A servo motor turns a robot's waist through this gear, which meshes with a 72-tooth spur gear of module 2 and 20° pressure angle at a centre distance of 92 mm. Measured from the motor's flange face, the mating teeth lie between 27 and 43 mm; the motor's shaft is 19 mm thick with a 6 mm key, has a collar at 4 mm and ends at 44 mm with an M6 thread.

The motor gives 4.8 N m steadily and 14.3 N m at peak, in both directions, at up to 2,730 rpm in grease. The room round it is 52 mm across and ends 51 mm from the flange; 200 are needed a year.

The centre distance settles the teeth: 2 × 92 / 2 − 72 = 20. That is enough to avoid undercut at 20°.

At peak the tooth force is 14.3 N m / 20 mm = 715 N, which is light for module 2. Constant reversing makes wear the concern, so I take 16MnCr5: turned, hobbed, case-hardened, with the bore ground afterwards.

The teeth are 18.5 mm long and overlap the mating gear at both ends, so small errors in height don't matter. The hub above them is 34 mm across, under the 35 mm root circle, which lets the hob run out freely. The keyway leaves about 5 mm of steel below the tooth roots.

The gear reaches from the shaft's collar to 0.5 mm beyond the shaft's end. An end washer therefore presses on the gear and not on the shaft, and the screw draws it firmly against the collar.

The model, in build123d:

```python
"""Waist pinion. The motor's flange face lies at z = 206, and its shaft points down, toward -z."""

import math
from typing import NamedTuple
from build123d import *

class Motor(NamedTuple):
    """An AC servo motor with brake and encoder; its lengths are counted from its flange face."""

    frame: float
    corners: float
    length: float
    pilot: float
    pilot_height: float
    circle: float
    screw: int
    flange: float
    shaft: float
    shaft_length: float
    key: float
    grams: int
    rating: str


def ring(count, circle, start=0, centre=(0, 0)):
    turns = [math.radians(start + 360 * k / count) for k in range(count)]
    return [(centre[0] + circle / 2 * math.cos(a), centre[1] + circle / 2 * math.sin(a)) for a in turns]


def polar(radius, angle, centre=(0, 0)):
    return ring(1, 2 * radius, angle, centre)[0]


LEAD = 0.5  # lead-in chamfer
WAIST_MOTOR = Motor(100, 135, 182, 95, 3, 115, 8, 12, 19, 44, 6, 5300, "1.5 kW 4.77 N m, 6 N m brake")
COLLAR, KEY_RISE, KEY_PLAY = 1, {3: 1.2, 4: 1.5, 6: 2.5}, 0.2  # how far the shaft's collar stands out of the pilot, and its key to DIN 6885 out of the shaft; the play over the key
MODULE = 2
PINION_TEETH = 20
BACKLASH = 0.1
GEAR_TOP = 179
FLOOR_PAD = 206
PINION_HUB_D = 34
PINION_TOP, PINION_LOW = FLOOR_PAD - WAIST_MOTOR.pilot_height - COLLAR, FLOOR_PAD - WAIST_MOTOR.shaft_length - 0.5  # it is drawn against the shaft's collar
WAY = {"X": Vector(1, 0, 0), "Y": Vector(0, 1, 0), "Z": Vector(0, 0, 1)}
CUT, KEEP = Mode.SUBTRACT, Mode.INTERSECT


def point(axis, spot, level):
    u, v = spot
    return Vector({"X": (level, u, v), "Y": (u, level, v), "Z": (u, v, level)}[axis])


def across(axis, level):
    """The sketch plane square to an axis; its x and y are the two other coordinates in their order."""
    return {"X": Plane.YZ.offset(level), "Y": Plane.XZ.offset(-level), "Z": Plane.XY.offset(level)}[axis]


def outline(*corners):
    """A polygon; a third number rounds that corner."""
    turn = sum(a[0] * b[1] - a[1] * b[0] for a, b in zip(corners, corners[1:] + corners[:1]))
    with BuildSketch() as shape:
        Polygon(*[c[:2] for c in (corners if turn > 0 else corners[::-1])], align=None)
        for u, v, radius in [c for c in corners if len(c) == 3]:
            fillet(shape.vertices().sort_by_distance((u, v, 0))[0], radius)
    return shape.sketch


def oblong(u0, u1, v0, v1, radius=0):
    with BuildSketch() as shape:
        with Locations(((u0 + u1) / 2, (v0 + v1) / 2)):
            RectangleRounded(u1 - u0, v1 - v0, radius) if radius else Rectangle(u1 - u0, v1 - v0)
    return shape.sketch


def prism(axis, sketch, start, end, draft=0, mode=Mode.ADD):
    """Extrudes a sketch, or a list of them, from one level to another, narrowing by the draft."""
    plane, height = across(axis, start), abs(end - start)
    faces = [face for one in (sketch if isinstance(sketch, list) else [sketch]) for face in one.faces()]
    solids = [Solid.extrude_taper(face, (0, 0, height), draft) if draft else Solid.extrude(face, (0, 0, height)) for face in faces]
    backward = (end - start) * plane.z_dir.dot(WAY[axis]) < 0
    add([plane.location * (solid.mirror(Plane.XY) if backward else solid) for solid in solids], mode=mode)


def revolved(axis, corners, spots):
    radial = WAY["Y" if axis == "X" else "X"]
    plane = Plane((0, 0, 0), x_dir=radial, z_dir=radial.cross(WAY[axis]))
    solid = Solid.revolve(plane * outline(*corners).face(), 360, Axis((0, 0, 0), WAY[axis]))
    return [Pos(point(axis, spot, 0)) * solid for spot in spots]


def spun(axis, corners, spots=((0, 0),), mode=Mode.ADD):
    """Revolves (radius, level) corners about the axis through each spot."""
    add(revolved(axis, corners, spots), mode=mode)


def keyway_top(shaft, key):
    return shaft / 2 + KEY_RISE[key] + KEY_PLAY


def keyway(shaft, key, start, end):
    """A keyway to DIN 6885 in a bore along z."""
    prism("Z", oblong(0, keyway_top(shaft, key), -key / 2, key / 2), start, end, mode=CUT)


def broken(corners, *which, size=LEAD):
    """The same corners, with those whose number is named chamfered."""
    out = []
    for k, here in enumerate(corners):
        toward = lambda other: tuple(round(a + (b - a) * size / math.dist(here, other), 3) for a, b in zip(here, other))
        out += [toward(corners[k - 1]), toward(corners[(k + 1) % len(corners)])] if k in which else [here]
    return out


def spur(teeth):
    """The outline of a spur gear of 20 degrees, with a tooth on its x axis."""
    pitch_r, angle = MODULE * teeth / 2, math.radians(20)
    base, tip, root = pitch_r * math.cos(angle), pitch_r + MODULE, pitch_r - 1.25 * MODULE
    involute = lambda r: math.tan(a := math.acos(min(base / r, 1))) - a
    half = lambda r: math.degrees((math.pi * MODULE / 2 - BACKLASH) / 2 / pitch_r + involute(pitch_r) - involute(r))
    start = max(base, root + 0.45 * MODULE)
    foot = half(start) + math.degrees(0.33 * MODULE / root)
    flank = [(start + (tip - start) * k / 4, half(start + (tip - start) * k / 4)) for k in range(5)]
    edges = []
    for k in range(teeth):
        at = lambda r, a: Vector(*polar(r, 360 * k / teeth + a))
        for side in (-1, 1):
            edges.append(Edge.make_spline([at(r, side * a) for r, a in flank]))
            edges.append(Edge.make_three_point_arc(at(start, side * flank[0][1]), at(root + 0.13 * MODULE, side * (0.7 * flank[0][1] + 0.3 * foot)), at(root, side * foot)))
        edges.append(Edge.make_three_point_arc(at(tip, -flank[-1][1]), at(tip, 0), at(tip, flank[-1][1])))
        edges.append(Edge.make_three_point_arc(at(root, foot), at(root, 180 / teeth), at(root, 360 / teeth - foot)))
    face = Face(Wire(edges))
    return face if face.normal_at().Z > 0 else -face


def waist_pinion_section(grind=0):
    bore, tip = WAIST_MOTOR.shaft / 2 - grind, MODULE * (PINION_TEETH + 2) / 2
    return broken([(bore, PINION_LOW), (tip, PINION_LOW), (tip, GEAR_TOP + 1), (PINION_HUB_D / 2, GEAR_TOP + 1), (PINION_HUB_D / 2, PINION_TOP), (bore, PINION_TOP)], 0, 4, 5, size=0.3)


with BuildPart() as pinion:
    spun("Z", waist_pinion_section())
    prism("Z", spur(PINION_TEETH), PINION_LOW - 1, PINION_TOP + 1, mode=KEEP)
    keyway(WAIST_MOTOR.shaft, WAIST_MOTOR.key, PINION_LOW, PINION_TOP)

result = pinion.part
```
